- Fixed half of a folding arm joint on a spraying quadcopter, on the end of a 30 mm root tube.
- Datum: centre of the joint's face; X back toward the tube, Y toward the fold pin, in mm.
- Fold pin: 6 in diameter, parallel to Z at Y = 25. It turns here and is fixed in the other half, whose lug is 17.8 thick. Friction washers bear at Z = ±18, and springs press them on the lugs with 1.8 kN.
- Latch: a 10 wide lever on a 4 mm pressed pin at (5.5, -24). Its 8 mm spring stands at X = 18.5, with its foot 16.5 from the tube's axis.
- A 5 mm bolt crosses tube and joint at X = 28, with 34 between its heads.
- A cable with a 16 x 8 plug passes inside, through a bush that is 23.9 mm outside.
- Load: 66 N of lift, 392 out from the face.
- Grit and spray. 800 a year, alike for all arms.

The joint must hold 66 x 0.392 = 26 N m and close without rocking. Two 9 mm lugs, centred 27 mm apart, take this as about 960 N each. They bend at their roots, 7 mm from the pin, where 10.7 x 9 mm sees 39 MPa. The friction washers' 1.8 kN bends the same roots inward, across their 9 mm, and adds 87 MPa. Together that is 126 MPa in the corners, about half the yield strength of 6061-T6. The pin has 0.03 mm of play.

A full-width face would rock on any grain of dirt near the pin. So the face is relieved by 0.3 mm, except for a land beside the latch, 36 mm and more from the pin. Dirt there opens the latch side by 1.4 times its size at most.

The sleeve holds 37 mm of tube in a 30.1 mm bore, which leaves a film for adhesive, and has flats 34 mm apart for the bolt's heads. Behind it a 24 mm way passes plug and bush. A 1 mm deep pocket locates the spring.

It is milled from 6061-T6. Pin holes and land are cut in one set-up, because their relation decides how the joint shuts.

CAD program (CadQuery, mm):

```python
"""Hinge fork. The origin is the centre of the joint's face, but X runs away from the tube here, so the brief's X = 28 is -28."""

from math import acos, atan2, cos, hypot, sin
import cadquery as cq

LEAD = 0.5  # lead-in chamfer
SLEEVE_D, SLEEVE_FLATS, SLEEVE_END, SLEEVE_BORE = 35, 34, 48, 30.1
BLOCK_W, BLOCK_L, BLOCK_CHAMFER = 36, 11, 4
HINGE_WAY = 24
HINGE_BOLT_X = 28
HINGE_BOLT_HOLE = 5.1
PIN_Y = 25
PIN_D = 6
PIN_PLAY = 0.03  # the pin turns in the fork's lugs
LUG_R = 6.5
LUG_FLAT = 2.3
FORK_GAP = 18
STOP_LAND, STOP_RELIEF = -11, 0.3
LATCH_X = 5.5
LATCH_Y = -24
LATCH_PIN = 4
LATCH_GAP = 10.4
LATCH_LUGS = 20
PIN_PRESS = 0.02  # holes are reamed so much under size, and the m6 dowels are 0.01 over
SPRING_SEAT = 8.2
SPRING_ARM = 13
SPRING_FOOT = 16.5


def tangent(point, r, way):
    """Where a line from the point touches the circle r about the origin; way 1 is anticlockwise from the point."""
    a = atan2(point[1], point[0]) + way * acos(r / hypot(*point))
    return r * cos(a), r * sin(a)


block = (
    cq.Workplane("YZ")
    .rect(BLOCK_W, BLOCK_W)
    .extrude(-BLOCK_L)
    .edges("|X and <Y")
    .chamfer(BLOCK_CHAMFER)
)
sleeve = (
    cq.Workplane("YZ")
    .circle(SLEEVE_D / 2)
    .extrude(-SLEEVE_END)
    .intersect(cq.Workplane("YZ").rect(BLOCK_W, SLEEVE_FLATS).extrude(-SLEEVE_END))
)

# pivot lug, drawn about the pin
back = (-BLOCK_L, -4)
corner, root = (LUG_FLAT, -LUG_R), BLOCK_W / 2 - PIN_Y - 1
lug = (
    cq.Workplane("XY", origin=(0, PIN_Y, FORK_GAP / 2))
    .moveTo(0, root)
    .lineTo(-BLOCK_L, root)
    .lineTo(*back)
    .lineTo(*tangent(back, LUG_R, -1))
    .threePointArc((0, LUG_R), tangent(corner, LUG_R, 1))
    .lineTo(*corner)
    .lineTo(0, -LUG_R)
    .close()
    .extrude((BLOCK_W - FORK_GAP) / 2)
)

latch_lug = (
    cq.Workplane("XY", origin=(-LATCH_X, LATCH_Y, LATCH_GAP / 2))
    .moveTo(-LATCH_X, 8)
    .lineTo(-LATCH_X, 0)
    .threePointArc((0, -LATCH_X), (LATCH_X, 0))
    .lineTo(LATCH_X, 8)
    .close()
    .extrude((LATCH_LUGS - LATCH_GAP) / 2)
)

# sleeve bore and hinge way, with their chamfers
bore = (
    cq.Workplane("XY")
    .polyline([
        (0, 0),
        (0, HINGE_WAY / 2 + 2 * LEAD),
        (-2 * LEAD, HINGE_WAY / 2),
        (-BLOCK_L, HINGE_WAY / 2),
        (-BLOCK_L, SLEEVE_BORE / 2),
        (-SLEEVE_END + LEAD, SLEEVE_BORE / 2),
        (-SLEEVE_END, SLEEVE_BORE / 2 + LEAD),
        (-SLEEVE_END, 0),
    ])
    .close()
    .revolve(360, (0, 0, 0), (1, 0, 0))
)

relief = (
    cq.Workplane("XY")
    .box(STOP_RELIEF, PIN_Y - LUG_R - STOP_LAND, BLOCK_W, centered=(False, False, True))
    .translate((-STOP_RELIEF, STOP_LAND, 0))
)

top = cq.Workplane("XY", origin=(0, 0, BLOCK_W / 2))
spring_seat = cq.Workplane("XZ", origin=(-LATCH_X - SPRING_ARM, -SLEEVE_D / 2, 0))

result = (
    block.union(sleeve)
    .union(lug)
    .union(lug.mirror("XY"))
    .union(latch_lug)
    .union(latch_lug.mirror("XY"))
    .cut(bore)
    .cut(relief)
    .copyWorkplane(top)
    .pushPoints([(0, PIN_Y)])
    .hole(PIN_D + PIN_PLAY)
    .pushPoints([(-HINGE_BOLT_X, 0)])
    .hole(HINGE_BOLT_HOLE)
    .pushPoints([(-LATCH_X, LATCH_Y)])
    .hole(LATCH_PIN - PIN_PRESS)
    .copyWorkplane(spring_seat)
    .circle(SPRING_SEAT / 2)
    .cutBlind(-(SLEEVE_D / 2 - SPRING_FOOT))
)
```
